- Job: pass the torque of a gearmotor inside a mower's wheel to the rim, and close the wheel's outer end against water.
- Datum: the wheel's middle plane, along the axle; the outer end is negative.
- Rim: nylon, outer face at -34, bore 57.9 mm. Six pilot holes for 2.9 mm screws on a 68.5 mm circle, the first on +x.
- Motor shaft: 8 mm, ending at -43.5, with a flat 0.5 mm deep on the +y side from -30 to the end.
- A fixed sleeve of 45 mm diameter reaches -28, and screw heads on it reach -29.7. The hub turns round them without touching.
- A wheel bearing and its retaining ring fill the bore inward of -24.
- Torque: 3 N m rated, 5 N m peak, both ways. Other bearings carry the wheel's weight.
- The motor must come free of the wheel for service.

Wet grass and water jets. 4,000 a year.

The hub joins a steel shaft to a nylon rim, and every surface that matters is round. It is turned from 6061-T6 bar and anodised.

A 57.8 mm spigot enters the rim by 7 mm, with an O-ring in a groove, and stops short of the bearing's ring. It is bored out to 50 mm as far as -32, which clears the fixed sleeve and its screw heads by 2.3 mm.

A 4 mm flange takes the six screws. At 5 N m each carries 5000 / 34.25 / 6 = 24 N, which is light for threads in nylon.

The shaft's bore is blind, so water could enter there only past the set screws' threads; that is to be tested. A 24 mm boss gives 8 mm of thread for two M5 set screws at -41. One bears on the flat, the other across it, so the shaft can't rock when the drive reverses. The flange screw on +x stands in the way of a straight key to the cross screw: its head, about 2.4 mm high, reaches -40.4, and a 2.5 mm key at -41 needs room as far as -39.6. That flange screw therefore goes in after both set screws are tight. For service the six flange screws come out first; loosening both set screws then frees the shaft, so that the hub comes off and the motor's screws can be reached. How this joint holds at peak torque is to be tested.

The part in CadQuery (millimetres):

```python
"""Drive hub."""

import math
import cadquery as cq

LEAD_IN = 0.5
RIM_HALF = 34
HUB_PCD = 68.5
HUB_D, HUB_T, HUB_BOSS_D, HUB_END, HUB_SET_X = 75.5, 4, 24, -48, -41


def slope(degrees):
    return math.tan(math.radians(degrees))


HUB_SPIGOT = (57.8, 7, 50)  # diameter, length, bore
HUB_GROOVE = (55.7, 2, 2.5)  # for an O-ring 55 x 1.5: diameter, width, distance from the face
HUB_RECESS, HUB_BORE_END = -32, -44


def make_drive_hub():
    face, back = -RIM_HALF, -RIM_HALF - HUB_T
    (spigot, length, bore), (groove, width, gap) = HUB_SPIGOT, HUB_GROOVE
    hub = (
        cq.Workplane("XZ")
        .polyline([
            (0, HUB_END), (HUB_BOSS_D / 2 - 1, HUB_END), (HUB_BOSS_D / 2, HUB_END + 1), (HUB_BOSS_D / 2, back),
            (HUB_D / 2 - 0.5, back), (HUB_D / 2, back + 0.5), (HUB_D / 2, face),
            (spigot / 2, face), (spigot / 2, face + gap), (groove / 2, face + gap),
            (groove / 2, face + gap + width), (spigot / 2, face + gap + width),
            (spigot / 2, face + length - 0.5), (spigot / 2 - 0.5, face + length),
            (bore / 2, face + length), (bore / 2, HUB_RECESS), (4 + LEAD_IN, HUB_RECESS), (4, HUB_RECESS - LEAD_IN),
            (4, HUB_BORE_END), (0, HUB_BORE_END - 4 * slope(31)),
        ])
        .close()
        .revolve(360, (0, 0, 0), (0, 1, 0))
    )
    screws = (
        cq.Workplane("XY", origin=(0, 0, back))
        .polarArray(HUB_PCD / 2, 0, 360, 6)
        .circle(3.2 / 2)
        .extrude(HUB_T)
    )
    hub = hub.cut(screws)
    # One set screw bears on the shaft's flat, and one across it
    for plane, depth in (("XZ", -HUB_BOSS_D), ("YZ", HUB_BOSS_D)):
        hub = hub.cut(cq.Workplane(plane, origin=(0, 0, HUB_SET_X)).circle(5 / 2).extrude(depth))
    return hub


result = make_drive_hub()
```
